A flat link has to turn freely on the underside of a servo crank, although the screw that holds it must be fully tightened. Design the piece between them.

Measure down from the crank's underside. The link is 1 mm thick and its mid-plane lies 2.5 mm down. Its eye has a 4.2 mm bore and is 6.4 mm across. An M3 screw with a 5 mm head comes from below, through the eye, into a thread in the crank. The crank's seat round that thread is 5.2 mm wide.

The link pulls or pushes sideways with up to 76 N and swings a few dozen times a day, with no grease. This is for a drone, so grams count. One per unit, 1,500 a year.

The screw's clamping force must bypass the link, so the piece is a stepped sleeve that passes through the eye.

The sleeve is 1.2 mm long against the link's 1 mm. The screw head seats on its end and leaves 0.1 mm free above and below the link. Its diameter is 4.14 mm, 0.06 mm under the eye. At 76 N the bearing pressure is 76 / (4.14 × 1) = 18 MPa, modest for a slow swing.

The sleeve's end is the weak spot. Between the bore and the chamfer it has 4.6 mm² to carry the clamp. A class 8.8 screw at its usual 1.2 N m pulls about 1.2 / (0.2 × 0.003) = 2000 N. That is 430 MPa, and 6061-T6 yields at 276 MPa, so the sleeve would be crushed and could swell into the eye. I therefore set this screw's full torque at 0.5 N m: about 830 N, or 180 MPa. At a friction of 0.15 that still holds 125 N sideways, against the link's 76 N. The program's heading states this torque, for the assembly drawing.

Above it, a collar 1.9 mm high sets the link's distance from the crank. At 5.6 mm across, it overlaps the eye by 0.7 mm all round and covers the crank's seat. The 3.1 mm bore centres the piece on the M3 screw.

All of it is round, so it is turned from 6061-T6 bar. Both outer ends have 0.1 mm chamfers; the lower one leads the sleeve into the eye.

The part in CadQuery (millimetres):

```python
"""Spacer. The screw clamps the sleeve, which is longer than the link is thick, so the link stays free.

Tighten the screw to 0.5 N m: the usual 1.2 N m would crush the sleeve's end.

z = 0 is the sleeve's lower end, 3.1 mm below the crank's underside; z points up, towards the crank.
"""

import cadquery as cq

CASE_H = 42.9
CASE_Z = 1
EAR_Z = 28
EAR_T = 2.5
SPLINE_L = 3.7
SPLINE_TOP = CASE_Z + CASE_H
FINE_LEAD_IN = 0.1
BRACKET_Z = EAR_Z + EAR_T
PIN_H = 7.2
HORN_Z = SPLINE_TOP - SPLINE_L
BIG_EYE_HOLE = 4.2
PIVOT_PLAY = 0.06
FORK_W = 1.2
PIN_Z = BRACKET_Z + PIN_H
SPACER_D, SPACER_BORE = 5.6, 3.1
SPACER_H = HORN_Z - PIN_Z - FORK_W / 2


spacer = (
    cq.Workplane("XY")
    .circle((BIG_EYE_HOLE - PIVOT_PLAY) / 2)
    .extrude(FORK_W)
    .faces(">Z")
    .workplane()
    .circle(SPACER_D / 2)
    .extrude(SPACER_H)
    .faces("<Z or >Z")
    .edges()
    .chamfer(FINE_LEAD_IN)
    .faces(">Z")
    .workplane()
    .hole(SPACER_BORE)
)

result = spacer
```
